Design the bridge from which an antenna's sliding rail hangs above a robot's deck. 200 a year, outdoors.

Lengths are from the clamp knob's axis, forwards positive; heights are from the deck.
- Two rail carriages hang with their top faces at 39 mm, centred at -42 and +42 mm. Each is 34 mm wide, with M4 threads on a 26 × 26 mm pattern.
- The knob's M8 stud passes between them. Its nut has M3 screws 14 mm to each side.
- Under the deck are two seats, from -29 to +33 mm and 21 to 49 mm out from the middle. Their M5 threads are at -18 and +22 mm, 40 mm out.
- An antenna plate comes up to -72.7 mm, and a tank tray starts at +78 mm.

The rail runs right through. Slid out, it may see 100 N down at -502 mm.

With carriages 84 mm apart, 100 N at -502 mm pulls the rear one down with 100 × 544 / 84 = 650 N. It hangs 13 mm behind the seats, so the top must reach out past the legs without sagging.

I fold a hat from 3 mm stainless 304: top, two legs and two feet. It needs no paint on the faces that carriages and bolts press on. The top is 140 mm long and 48 mm wide. Inside, the legs leave 42 mm for the 34 mm carriages.

The feet and full legs are only as long as the seats. Beyond them the sides carry on as 13 mm skirts, which make the overhang about twenty times as stiff as flat sheet. The bending there is 8 N m, roughly 35 MPa. A 22 mm radius leads each skirt into the leg.

The foot holes are 5.8 mm, to allow for the welded frame. Holes close to a bend are drilled after folding, or they would be drawn oval.

The part in build123d (millimetres):

```python
"""Slide bridge. x runs forwards, y to the left; the knob's axis is at x = 14 and the deck's top at z = 325."""

from math import radians, sin, tan
from build123d import *

CUT = Mode.SUBTRACT
SIDES = (-1, 1)  # right, left
CLEAR = {3: 3.4, 4: 4.5, 5: 5.5, 6: 6.6, 8: 9}
LOOSE = {5: 5.8}  # ISO 273 coarse
DECK_Z = 325
BRIDGE_T, BRIDGE_R, BRIDGE_Z, BRIDGE_X, BRIDGE_Y, BRIDGE_SKIRT = 3, 3, 367, (-56, 84), 24, 13
BRIDGE_LEG_X, BRIDGE_FOOT_Y, BRIDGE_ARCH_R, BRIDGE_BOLT_X, BRIDGE_BOLT_Y = (-15, 47), 49, 22, (-4, 36), 40
CARRIAGE_HOLES = 26
CARRIAGE_X = (-28, 56)
KNOB_X = 14
KNOB_NUT_SCREW_Y = 14


def rounded_path(corners, radii, closed):
    """Straight runs between the corners, joined by arcs."""
    corners, stations = [Vector(c) for c in corners], []
    for i, (p, r) in enumerate(zip(corners, radii)):
        if not r:
            stations.append((p,))
            continue
        back, on = (corners[i - 1] - p).normalized(), (corners[(i + 1) % len(corners)] - p).normalized()
        half = radians(back.get_angle(on)) / 2
        stations.append((p + back * (r / tan(half)), p + (back + on).normalized() * (r / sin(half) - r), p + on * (r / tan(half))))
    with BuildLine() as path:
        for here, there in zip(stations, stations[1:] + [stations[0] if closed else None]):
            if len(here) == 3:
                ThreePointArc(*here)
            if there and (there[0] - here[-1]).length > 1e-6:
                Line(here[-1], there[0])
    return path.wire()


def outline(points, plane=Plane.XY):
    """A closed sketch through corners (u, v) or (u, v, radius)."""
    face = Face(rounded_path([p[:2] for p in points], [p[2] if len(p) > 2 else 0 for p in points], True))
    return plane * (face if face.normal_at().Z > 0 else -face)


def strip(points, t, r, plane):
    """The section of bent sheet: points are the corners of its middle line, r the inner radius."""
    ways = [(Vector(b) - Vector(a)).normalized() for a, b in zip(points, points[1:])]
    left, right = [], []
    for p, a, b in zip(points, ways[:1] + ways, ways + ways[-1:]):
        mitre, turn = Vector(-a.Y - b.Y, a.X + b.X) * (t / 2 / (1 + a.dot(b))), a.cross(b).Z
        radii = (0, 0) if abs(turn) < 1e-9 else (r, r + t) if turn > 0 else (r + t, r)
        left.append((p[0] + mitre.X, p[1] + mitre.Y, radii[0]))
        right.append((p[0] - mitre.X, p[1] - mitre.Y, radii[1]))
    return outline(right + left[::-1], plane)


def holes(d, places, z):
    with Locations(*[(*p, sum(z) / 2) for p in places]):
        Cylinder(d / 2, abs(z[1] - z[0]), mode=CUT)


def both(x, y):
    return [(x, s * y) for s in SIDES]


def grid(centre, pitch):
    return [(centre[0] + i * pitch[0] / 2, centre[1] + j * pitch[1] / 2) for i in SIDES for j in SIDES]


BRIDGE_BOLTS = [p for x in BRIDGE_BOLT_X for p in both(x, BRIDGE_BOLT_Y)]
CARRIAGE_SCREWS = [p for x in CARRIAGE_X for p in grid((x, 0), (CARRIAGE_HOLES, CARRIAGE_HOLES))]


def hat_section(top, half, foot, t, r, x):
    z0, z1, y = DECK_Z + t / 2, top - t / 2, half - t / 2
    return strip([(-foot, z0), (-y, z0), (-y, z1), (y, z1), (y, z0), (foot, z0)], t, r, Plane.YZ.offset(x))


z, skirt = (BRIDGE_Z - BRIDGE_T, BRIDGE_Z), BRIDGE_Z - BRIDGE_SKIRT
with BuildPart() as bridge:
    extrude(hat_section(BRIDGE_Z, BRIDGE_Y, BRIDGE_FOOT_Y, BRIDGE_T, BRIDGE_R, BRIDGE_X[0]), amount=BRIDGE_X[1] - BRIDGE_X[0])
    for end, leg in zip(BRIDGE_X, BRIDGE_LEG_X):
        extrude(outline([(end, DECK_Z), (leg, DECK_Z), (leg, skirt, BRIDGE_ARCH_R), (end, skirt)], Plane.XZ), amount=BRIDGE_FOOT_Y, both=True, mode=CUT)
    fillet(bridge.edges().filter_by(Axis.Z).filter_by(lambda e: abs(e.center().Y) > BRIDGE_FOOT_Y - 1), 5)
    holes(LOOSE[5], BRIDGE_BOLTS, (DECK_Z, DECK_Z + BRIDGE_T))
    holes(CLEAR[4], CARRIAGE_SCREWS, z)
    holes(CLEAR[8], [(KNOB_X, 0)], z)
    holes(CLEAR[3], both(KNOB_X, KNOB_NUT_SCREW_Y), z)

result = bridge.part
```
